- Passes 100 A from the trip unit of one breaker pole to an outgoing cable lug.
- Datum: axis of the M8 terminal screw, at the lug's face; distances run inward along the pole, mm.
- Lug: 17 wide, 8.4 hole, palm reaching 10 inward, clamped flat on the face.
- Heater strap: its foot, 9 wide, lies on the same face from 12.3 to 15.9, then turns down with an inside radius of 2.4. The joint must carry the full current.
- Magnet yoke: 2 thick, against the heater's outward side from 16.3 to 18.3; there its top stays 4 below the face, while its cheeks rise to 5.6 above it further inward.
- Base: supports the terminal from underneath as far as 14.7 inward, in a mouth 17.7 wide. It holds the M8 nut, which takes up the first 6.7 from the axis; solid material follows.
- The case ends 8.4 outward.
- Tightening the screw must not turn the terminal or load the heater.
- Terminals may run 60 K above 40 °C.
- 300,000 a year.

Lug and heater both lie on the same face, so a flat plate does the job and needs no bend. I blank it from 2.5 mm ETP copper, 24.3 x 17 mm, as wide as the lug, and silver plate it.

Two countersunk screws, 9.4 mm inward and 5.3 mm to each side, fix it to the base. Together they stop it from turning with the terminal screw, so the heater's joint is not strained. The lug's palm covers part of their heads, which are therefore sunk into the plate. The positions clear the nut on one side and the 9 mm heater foot on the other.

The row of screw holes is the narrowest section between lug and heater: (17 - 2 x 3.2) x 2.5, less 2.6 mm² for the countersinks, gives 23.9 mm², or 4.2 A/mm². The full width has 42.5 mm². The inner end stops at 16.3 mm, just past where the heater starts to turn down.

The part in CadQuery (millimetres):

```python
"""Load terminal. The terminal screw's axis is at x = -56.5, the lug's face at z = 26; inward is +x."""

import cadquery as cq

SCREW_HOLE = 3.2
SIDES = (-1, 1)
TERMINAL_X, TERMINAL_Z, TERMINAL_END, TERMINAL_W, TERMINAL_HOLE = 56.5, 26, 64.5, 17, 8.4  # M8
STRAP_T = 2.5
STRAP_SCREW_X, STRAP_SCREW_Y, SINK_D = 47.1, 5.3, 5.5
HEATER_X = -38.2
MAGNET_T = 2

terminal = (
    cq.Workplane("XY", origin=(-TERMINAL_END, 0, TERMINAL_Z - STRAP_T))
    .box(HEATER_X - MAGNET_T + TERMINAL_END, TERMINAL_W, STRAP_T, centered=(False, True, False))
    .edges("|Z")
    .fillet(1.5)
    .faces(">Z")
    .workplane(origin=(0, 0, TERMINAL_Z))
    .pushPoints([(-TERMINAL_X, 0)])
    .hole(TERMINAL_HOLE)
    .faces(">Z")
    .workplane(origin=(0, 0, TERMINAL_Z))
    .pushPoints([(-STRAP_SCREW_X, j * STRAP_SCREW_Y) for j in SIDES])
    .cskHole(SCREW_HOLE, SINK_D, 90)
)

result = terminal
```
